- The structural shell of a prosthetic right hand: it carries the finger unit, thumb and electronics on the wrist.
- Datum: the wrist axis and the hub's mounting face. Distances run toward the fingers.
- Wrist hub: a 38 mm pilot, 4 mm high, and four M3 threads at 13 mm radius.
- Finger unit: 72.2 mm wide, seated 16.5 mm behind the axis (toward the back of the hand). M3 threads at 70 and 83 mm on the little-finger side and at 82 and 91 mm on the index side, all 19.5 mm off centre. Its knuckle plate closes the frame's front: the plate's rear face lies at 101.6 mm on the centre line, slanted 12° so that the index side reaches farther.
- Thumb post: 12 mm wide, seated 12.5 mm behind the axis and 17 mm to the thumb side, M3 threads at 23 and 32 mm.
- Thumb boot: rubber, with an oval foot of 64 × 37 mm, centred at 38 mm, 16 mm to the thumb side and 6 mm to the palm side of the axis, and leaning 20° to the thumb side. Frame and palm cover together form the collar that holds it.
- Circuit board: 58 × 46 mm, on the back, M2 screws at 36 mm (±9.5 mm) and 78.5 mm (±14 mm).
- Separate covers close palm and back; the palm may be 90 mm wide. Two M3 screws through the floor hold both covers, at 18 mm (12 mm to the little-finger side) and at 87 mm (on the centre line).
- Load: 80 N at the knuckles, about 11 N m at the wrist.
- 200 a year, with sweat and knocks.

One shell has to hold a floor, a heel, posts and curved walls in place. Printed PA12 makes that in one piece without tooling, and paint finishes it.

The walls are 1.8 mm, and I thicken only where load runs. The heel is 8 mm, with a 4 mm recess that centres the hub's pilot; the hub's face and its four screws take the bending. The floor is 2.5 mm, raised to 3.7 mm under the finger unit to hold countersunk heads, and to 6.5 mm under the thumb post. Two rails there locate the post sideways.

The rim of the little-finger wall grows to 5 mm, because a load on the fingers pulls hardest there. On the other side the thumb's opening removes wall, and a buttress replaces it.

The board hangs on four printed posts with threaded inserts, facing the back. Slots beside it pass the motor plugs. Notches in the floor's front edge let a key reach the finger screws with only the back cover off.

CAD program (CadQuery, mm):

```python
"""Hand frame. The origin is on the wrist axis, 14 mm from the hub's mounting face toward the forearm.
Fingers point toward -x, the thumb's side is +y, the palm +z. The chassis is the finger unit's block."""

import math
import cadquery as cq

WRIST_X = 3
CLEAR = {1.6: 1.8, 2: 2.4, 2.5: 2.9, 3: 3.4, 4: 4.5, 5: 5.5, 6: 6.6}  # ISO 273 medium
SUNK_HEAD = 2.24  # ISO 10642 head over its thread
SCORE = (0.5, 0.3)  # width and depth of a fine line in a shell
RING_L = 10
COLLAR_L = 7
WRIST_PILOT = 38
WRIST_PILOT_L = 4
WRIST_SCREW_R = 13
HEEL_SCREWS = (10, 100, 190, 280)
PALM_ROWS = [(-130, -38.5, 38.5, -27, 2, (5.2, 4), -11), (-108, -38.5, 38.5, -27, 2, (5.2, 4), -11), (-90, -39, 39, -28, 5, (4.6, 4), -10),
             (-72, -39, 39, -29, 11, (3.6, 4), -9), (-55, -39, 38, -29, 17, (3, 4), -8), (-42, -38, 36, -29, 21, (2.7, 3.6), -6),
             (-30, -33, 32, -28, 24, (2.3, 2.8), -3), (-21, -28, 28, -26.5, 25, 2.1, -1), (-13, -25.3, 25.3, -25.3, 25.3, 2, 0)]
PALM_WALL = 1.8
PALM_SEAM = [(-135, -3), (-110, -2), (-75, 2.5), (-44, 7.5), (-32, 12.5), (-25, 20.5), (-23, 32)]
COVER_CORNER, COVER_CORNER_R, HEEL_TONGUE_X = (-23.4, -1.2), 13, -42  # the palm cover's round corner; the frame reaches between it and the boot
FRAME_LINE = (-45, -12)
HEEL_X, FLOOR_TOP, FLOOR_T, FLOOR_GAP, BACK_END = -22, -16.5, 2.5, 5, -26
PLATE_X, PLATE_SLANT, PLATE_T = -115.6, 12, 3.5
CHASSIS_W = 72.2
CHASSIS_TOP = 0.4
CHASSIS_ROUND = 6
DRIVE_WAY = 71.6
CHASSIS_NOSE = (18.3, -1.6)  # length and top of its front, which lies lower under the palm cover
BED_END, BED_W, BED_T = -77, 68.6, 1.2  # the floor is this much thicker under the chassis
VIA_RECESS, VIA_RECESS_AT = (4.5, 6), (-81, 11)  # in the bed, over the heat vias of the circuit board's foremost motor driver
CHASSIS_SCREWS = [(-97, -19.5), (-84, -19.5), (-105, 19.5), (-96, 19.5)]
POCKET_DEEP = 10.9
COVER_SCREWS = [(-101, 0), (-32, -12)]
COVER_BOSS = 7
BOARD_AT = (-67, 0, -20.5)
BOARD_HOLES = [(-25.5, -14), (-25.5, 14), (17, -9.5), (17, 9.5)]
BOARD_POST, BOARD_INSERT_SEAT = 6, (3, 4.5)  # for M2 x 3 heat-set inserts
MOTOR_PLUGS = [(-5.5, -1), (6, -1), (-4, 1), (9, 1), (-17, -1)]  # index, middle, ring, little, thumb: place along the board, and its edge
LEAD_SLOT, LEAD_SLOT_Y, REAR_SLOT, REAR_SLOT_X = (9, 4.5), 29, (6.5, 13), -32  # the plugs pass through the floor beside the board
KEY_NOTCH = (6.4, 14)  # in the floor's front edge: a finger is unscrewed with only the back cover off
FINGER_PITCH = 19.5
LONG_MOUNT, SHORT_MOUNT = 16.5, 13.5
MOUNTS = [LONG_MOUNT, LONG_MOUNT, SHORT_MOUNT, SHORT_MOUNT]
MOTOR_PLATE_T = 2
MOTOR_X = 52.5
THUMB_SWING_AT = (17, 10)
THUMB_LEAN = 20
SWING_BLOCK = (14.5, 12, 18)
SWING_X = -34.5
SWING_WASHER = (6.1, 11.6, 1)
SWING_PLAY = 0.5
POST_W = 12
POST_FRONT = 3
POST_RAIL = 2
POST_GAP = SWING_PLAY + SWING_BLOCK[0] + SWING_WASHER[2]
PLINTH, PLINTH_X, PLINTH_Y = 4, -52.5, 7.5  # the floor is this much thicker under the post and along both walls
SILL_Y, SILL_X, BUTTRESS = 32, (-70, -85), (-55, 29, -4)  # the buttress makes up for the wall that the boot takes away
GUNWALE = (-72, -0.5, 5)  # from x, from z, thickness: the rim of the little finger's wall, which a load on the fingers pulls hardest
POST_SCREWS = (-46, -37)
BOOT_RINGS = [(-52, -4, 32, 18.5, 5, 0), (-52, 3, 32, 18.5, 3, 0), (-53.5, 10.5, 36, 20, 5, 3), (-52, 16, 28.5, 16, 9, 9),
              (-52.5, 21.5, 29.5, 20, 14, 14), (-52, 26, 21, 10, 14, 14)]
BOOT_BEAD, BOOT_COLLAR = (-53.5, 32.5, 20.3, 2), 1.6  # x, half length, half width, height: it catches under a collar of the palm
MOUND_RINGS, MOUND_RISE = [(-62, -6, -21, 45, 27), (-52, 0, 0.8, 33.2, 19.7)], 4  # the palm rises to the boot: x, y, z, half length, half width
BOOT_SQUEEZE = 0.3


def sin(degrees):
    return math.sin(math.radians(degrees))


def cos(degrees):
    return math.cos(math.radians(degrees))


def tan(degrees):
    return math.tan(math.radians(degrees))


def polar(radius, degrees):
    return radius * cos(degrees), radius * sin(degrees)


def section(x, y0, y1, z0, z1, n, mid):
    """The outline across X at x: y0 to y1 wide at height mid, z0 to z1 high. n (above, below): 2 an ellipse, 3 full, 6 nearly square."""
    y, half, edges = (y0 + y1) / 2, (y1 - y0) / 2, []
    for high, power in zip((z1 - mid, z0 - mid), n):
        turns = [k * math.pi / 400 for k in range(401)]
        rise = [abs(math.sin(t)) ** (2 / power) if 0 < k < 400 else 0 for k, t in enumerate(turns)]
        fine = [cq.Vector(x, y + half * math.copysign(abs(math.cos(t)) ** (2 / power), math.cos(t)), mid + high * r) for t, r in zip(turns, rise)]
        run = [0]
        for a, b in zip(fine, fine[1:]):
            run.append(run[-1] + (b - a).Length)
        points, i = [fine[0]], 0
        for k in range(1, 12):
            s = run[-1] * k / 12
            while run[i + 1] <= s:
                i += 1
            points.append(fine[i] + (fine[i + 1] - fine[i]) * ((s - run[i]) / (run[i + 1] - run[i])))
        points.append(fine[-1])
        ways = [cq.Vector(0, 0, way * high).normalized() * (run[-1] / 12) for way in (1, -1)]
        edges.append(cq.Edge.makeSpline(points, tangents=ways, parameters=list(range(13)), scale=False))
    return cq.Wire.assembleEdges(edges)


def even(rows, steps, count):
    """Rows at even steps, on curves that pass through the given ones and never overshoot them."""
    rates = [[(v - u) / h for u, v in zip(a, b)] for a, b, h in zip(rows, rows[1:], steps)]
    slopes = [rates[0], *([2 * p * q / (p + q) if p * q > 0 else 0 for p, q in zip(a, b)] for a, b in zip(rates, rates[1:])), rates[-1]]
    out = []
    for i in range(count):
        s, k = i * sum(steps) / (count - 1), 0
        while k < len(steps) - 1 and s > steps[k]:
            s, k = s - steps[k], k + 1
        t, h = s / steps[k], steps[k]
        out.append([(1 + 2 * t) * (1 - t) ** 2 * a + t * (1 - t) ** 2 * h * p + t * t * (3 - 2 * t) * b + t * t * (t - 1) * h * q
                    for a, b, p, q in zip(rows[k], rows[k + 1], slopes[k], slopes[k + 1])])
    return out


def palm_skin(wall=0.0):
    """A smooth solid along X through the palm's rows. With wall: the room inside, which runs past the open ends."""
    rows = [(*r[:5], *(r[5] if isinstance(r[5], tuple) else (r[5], r[5])), r[6]) for r in PALM_ROWS]
    near = [(rows[max(k - 1, 0)], rows[min(k + 1, len(rows) - 1)]) for k in range(len(rows))]
    rows = [(r[0], *(r[i] + wall * math.hypot(1, (b[i] - a[i]) / (b[0] - a[0])) * (1 if i % 2 else -1) for i in range(1, 5)), *r[5:]) for r, (a, b) in zip(rows, near)]
    if wall:
        rows[0] = (rows[0][0] - 1, *rows[0][1:])
        rows[-1] = (rows[-1][0] + 1, *rows[-1][1:])
    steps = [math.hypot(b[0] - a[0], max(abs(v - u) for u, v in zip(a[1:5], b[1:5]))) for a, b in zip(rows, rows[1:])]
    return cq.Workplane(obj=cq.Solid.makeLoft([section(*r[:5], r[5:7], r[7]) for r in even(rows, steps, 22)]))


def oval(a, b, place):
    return cq.Wire.assembleEdges([cq.Edge.makeEllipse(a, b)]).moved(place)


def bellows(rings):
    """A smooth stack of slanted ovals."""
    steps = [math.hypot(b[1] - a[1], (b[2] - a[2] + b[3] - a[3]) / 2) for a, b in zip(rings, rings[1:])]
    return cq.Workplane(obj=cq.Solid.makeLoft([
        oval(a, b, cq.Location((x, 0, z), (1, 0, 0), lean) * cq.Location((0, 0, 0), (0, 1, 0), -rise))
        for x, z, a, b, rise, lean in even(rings, steps, 26)]))


def slab(x, y, z):
    """A box between the ends given for each axis."""
    return cq.Workplane(origin=(x[0], y[0], z[0])).box(x[1] - x[0], y[1] - y[0], z[1] - z[0], centered=False)


def placed(tool, *places):
    """The tool at each place."""
    return cq.Workplane().newObject([tool.val().moved(place) for place in places])


def sunk(d, depth, above=4):
    """The way of a countersunk screw whose head is flush with z = 0."""
    head, r = SUNK_HEAD * d / 2, CLEAR[d] / 2
    profile = [(0, above), (head, above), (head, 0), (r, r - head), (r, -depth), (0, -depth)]
    return cq.Workplane("XZ").polyline(profile).close().revolve(360, (0, 0, 0), (0, 1, 0))


ALL = (-700, 700)
PLATE_IN_HAND = cq.Location(cq.Plane(
    origin=(PLATE_X, 0, 0),
    xDir=(sin(PLATE_SLANT), -cos(PLATE_SLANT), 0),
    normal=(-cos(PLATE_SLANT), -sin(PLATE_SLANT), 0),
))  # its rear face; y is the hand's z
THUMB_IN_HAND = cq.Location((0, *THUMB_SWING_AT), (1, 0, 0), -THUMB_LEAN)
FINGER_Y = [FINGER_PITCH * (1.5 - k) for k in range(4)]
KNUCKLE_X = [PLATE_X - PLATE_T / cos(PLATE_SLANT) - y * tan(PLATE_SLANT) - mount for y, mount in zip(FINGER_Y, MOUNTS)]
PLATE_MOUNT_Y = [y + PLATE_T * sin(PLATE_SLANT) for y in FINGER_Y]
PLATE_MOUNT_HOLES = [(PLATE_X - y * tan(PLATE_SLANT), y) for y in PLATE_MOUNT_Y]  # on the plate's rear face
CHASSIS_STEPS = [x + MOTOR_X - MOTOR_PLATE_T for x in KNUCKLE_X]
FLOOR_LOW = FLOOR_TOP - FLOOR_T
BED_LOW = FLOOR_LOW - BED_T
HEEL_END = WRIST_X - RING_L - COLLAR_L
WRIST_SCREWS = [cq.Location((HEEL_X, *polar(WRIST_SCREW_R, a)), (0, 1, 0), -90) for a in HEEL_SCREWS]
PLINTH_SCREWS = [(x, THUMB_SWING_AT[0]) for x in POST_SCREWS]
BOARD_SCREWS = [(BOARD_AT[0] + x, -y) for x, y in BOARD_HOLES]
LEAD_SLOTS = [(BOARD_AT[0] + x, -edge * LEAD_SLOT_Y) for x, edge in MOTOR_PLUGS]
COVER_BOSS_Z = [CHASSIS_TOP - POCKET_DEEP, FLOOR_TOP]


def boot_bead(grow=0.0):
    """The bead round the foot of the thumb's boot, or the room for it."""
    x, long, wide, high = BOOT_BEAD
    foot_x, foot_z, *_, rise, _ = BOOT_RINGS[0]
    bead = cq.Workplane().ellipse(long + grow, wide + grow).extrude(-high - 5 * grow)
    return placed(bead, cq.Location((foot_x, 0, foot_z), (0, 1, 0), -rise) * cq.Location((x - foot_x, 0, high)))


def mound():
    return cq.Workplane(obj=cq.Solid.makeLoft([oval(a, b, cq.Location((x, y, z), (0, 1, 0), -MOUND_RISE)) for x, y, z, a, b in MOUND_RINGS]))


def chassis_room():
    """Frame and palm cover are relieved over the chassis's shoulders."""
    end, half = max(CHASSIS_STEPS) + 0.5, CHASSIS_W / 2 + 0.1
    room = slab((end - 60, end), (-half, half), (FLOOR_TOP + 0.1, CHASSIS_TOP + 0.1)).edges("|X").fillet(CHASSIS_ROUND + 0.1)
    return room.cut(placed(slab(ALL, (CHASSIS_NOSE[1] + 0.1, 10), (0.3 - CHASSIS_NOSE[0], 40)), PLATE_IN_HAND))


def palm_side():
    """All that lies to the palm's side of the seam."""
    return cq.Workplane("XZ").spline(PALM_SEAM).lineTo(-140, 40).close().extrude(150, both=True)


def palm_shell():
    """Frame and both covers as one hollow body, with the floor, the heel and the screw bosses."""
    room = (
        palm_skin(PALM_WALL)
        .cut(slab((HEEL_X, 0), ALL, ALL))
        .cut(placed(slab(ALL, (FLOOR_LOW, FLOOR_TOP), (-150, -FLOOR_GAP)), PLATE_IN_HAND))
    )
    for x, y in ((PLINTH_X, (PLINTH_Y, 50)), (SILL_X[0], (-50, -SILL_Y)), (SILL_X[1], (SILL_Y, 50))):
        room = room.cut(slab((x, 0), y, (FLOOR_LOW, FLOOR_TOP + PLINTH)))
    room = room.cut(slab((BUTTRESS[0], 0), (BUTTRESS[1], 50), (FLOOR_LOW, BUTTRESS[2])))
    room = room.cut(slab((GUNWALE[0], HEEL_X), (-50, -18), (GUNWALE[1], 30)).cut(palm_skin(GUNWALE[2])).cut(palm_side()))
    collar = bellows([(x, z + 1, a + BOOT_COLLAR, b + BOOT_COLLAR, *tilt) for x, z, a, b, *tilt in BOOT_RINGS])
    room = room.cut(placed(collar, THUMB_IN_HAND))
    for (x, y), z in zip(COVER_SCREWS, COVER_BOSS_Z):
        room = room.cut(cq.Workplane(origin=(x, y, z)).circle(COVER_BOSS / 2).extrude(50))
        room = room.cut(cq.Workplane(origin=(x, y, FLOOR_LOW)).circle(COVER_BOSS / 2 + 1).extrude(-20))

    seat = bellows([(x, z, a - BOOT_SQUEEZE, b - BOOT_SQUEEZE, *tilt) for x, z, a, b, *tilt in BOOT_RINGS])  # seat of the thumb's boot
    return (
        palm_skin()
        .union(placed(mound(), THUMB_IN_HAND))
        .cut(room)
        .cut(chassis_room())
        .cut(placed(slab(ALL, ALL, (-0.1, 40)), PLATE_IN_HAND))
        .cut(slab((HEEL_END, 0), ALL, ALL))
        .cut(placed(seat, THUMB_IN_HAND))
        .cut(placed(boot_bead(0.1), THUMB_IN_HAND))
    )


def heel_tongue():
    """The frame's share of the palm, between the cover's round corner and the boot."""
    x, y = COVER_CORNER
    cover = slab((x - 80, x), (y - 80, y), (0, 45)).edges("|Z").fillet(COVER_CORNER_R)
    return slab((HEEL_TONGUE_X, HEEL_TONGUE_X + 30), (y - COVER_CORNER_R, THUMB_SWING_AT[0]), (0, 45)).cut(cover)


def back_side():
    return slab((BACK_END - 200, BACK_END), (-50, 50), (FLOOR_LOW - 20, FLOOR_LOW)).edges("|Z").fillet(35)


def rear_boss():
    return cq.Workplane(origin=(*COVER_SCREWS[1], FLOOR_TOP)).circle(COVER_BOSS / 2 + 0.2).extrude(40)


POST_X = SWING_X + SWING_WASHER[2] - POST_GAP - POST_FRONT

frame = (
    palm_shell()
    .cut(palm_side().cut(heel_tongue()))
    .cut(back_side())
    .cut(slab((-128, FRAME_LINE[0]), (-50, 50), (FRAME_LINE[1], FRAME_LINE[1] + SCORE[0])).cut(palm_skin(SCORE[1])))
    .cut(rear_boss())
    .cut(slab((-130, GUNWALE[0]), (-DRIVE_WAY / 2, DRIVE_WAY / 2), (FLOOR_TOP + PLINTH + 0.2, 10)))  # lets the drives down, before they slide back
)

bed = slab((-130, BED_END), (-BED_W / 2, BED_W / 2), (BED_LOW, FLOOR_LOW))
frame = frame.union(bed.intersect(placed(slab(ALL, ALL, (-150, -FLOOR_GAP)), PLATE_IN_HAND)))
frame = frame.cut(cq.Workplane(origin=(*VIA_RECESS_AT, BED_LOW)).rect(*VIA_RECESS).extrude(BED_T).edges("|Z").fillet(1.5))

frame = frame.union(cq.Workplane(origin=(0, 0, FLOOR_LOW)).pushPoints(BOARD_SCREWS).circle(BOARD_POST / 2).extrude(BOARD_AT[2] - FLOOR_LOW))
frame = frame.cut(cq.Workplane(origin=(0, 0, BOARD_AT[2])).pushPoints(BOARD_SCREWS).circle(BOARD_INSERT_SEAT[0] / 2).extrude(BOARD_INSERT_SEAT[1]))

# two rails locate the thumb's post
inner, outer = (POST_W + 1.3) / 2, POST_W / 2 + POST_RAIL
rails = (
    cq.Workplane("YZ", origin=(POST_X + 1, THUMB_SWING_AT[0], FLOOR_TOP + PLINTH))
    .polyline([(inner - POST_RAIL / tan(75), 0), (outer, 0), (outer, POST_RAIL), (inner, POST_RAIL)])
    .close()
    .extrude(HEEL_X - POST_X - 1)
    .mirror("XZ", (0, THUMB_SWING_AT[0], 0), union=True)
)
frame = frame.union(rails)

pilot_at = (HEEL_END - WRIST_PILOT_L, 0, 0)
frame = (
    frame
    .cut(cq.Workplane("YZ", origin=pilot_at).circle(WRIST_PILOT / 2 + 0.1).extrude(10))
    .cut(cq.Workplane("YZ", origin=pilot_at).circle(14 / 2).extrude(-10))
    .cut(placed(sunk(3, 6, above=1), *WRIST_SCREWS))
)
for screws, z in ((CHASSIS_SCREWS, BED_LOW), (PLINTH_SCREWS, FLOOR_LOW)):
    frame = frame.cut(placed(sunk(3, FLOOR_T + PLINTH, above=1), *[cq.Location((x, y, z), (1, 0, 0), 180) for x, y in screws]))

through = -FLOOR_T - BED_T
frame = (
    frame
    .cut(cq.Workplane(origin=(0, 0, FLOOR_TOP)).pushPoints(COVER_SCREWS).circle(CLEAR[3] / 2).extrude(through))
    .cut(cq.Workplane(origin=(0, 0, FLOOR_TOP)).pushPoints(LEAD_SLOTS).rect(*LEAD_SLOT).extrude(through).edges("|Z").fillet(1.5))
    .cut(cq.Workplane(origin=(REAR_SLOT_X, 0, FLOOR_TOP)).rect(*REAR_SLOT).extrude(through).edges("|Z").fillet(2))
    .cut(cq.Workplane(origin=(0, 0, FLOOR_TOP)).pushPoints(PLATE_MOUNT_HOLES).slot2D(2 * KEY_NOTCH[1], KEY_NOTCH[0], PLATE_SLANT).extrude(through))
)

result = frame
```
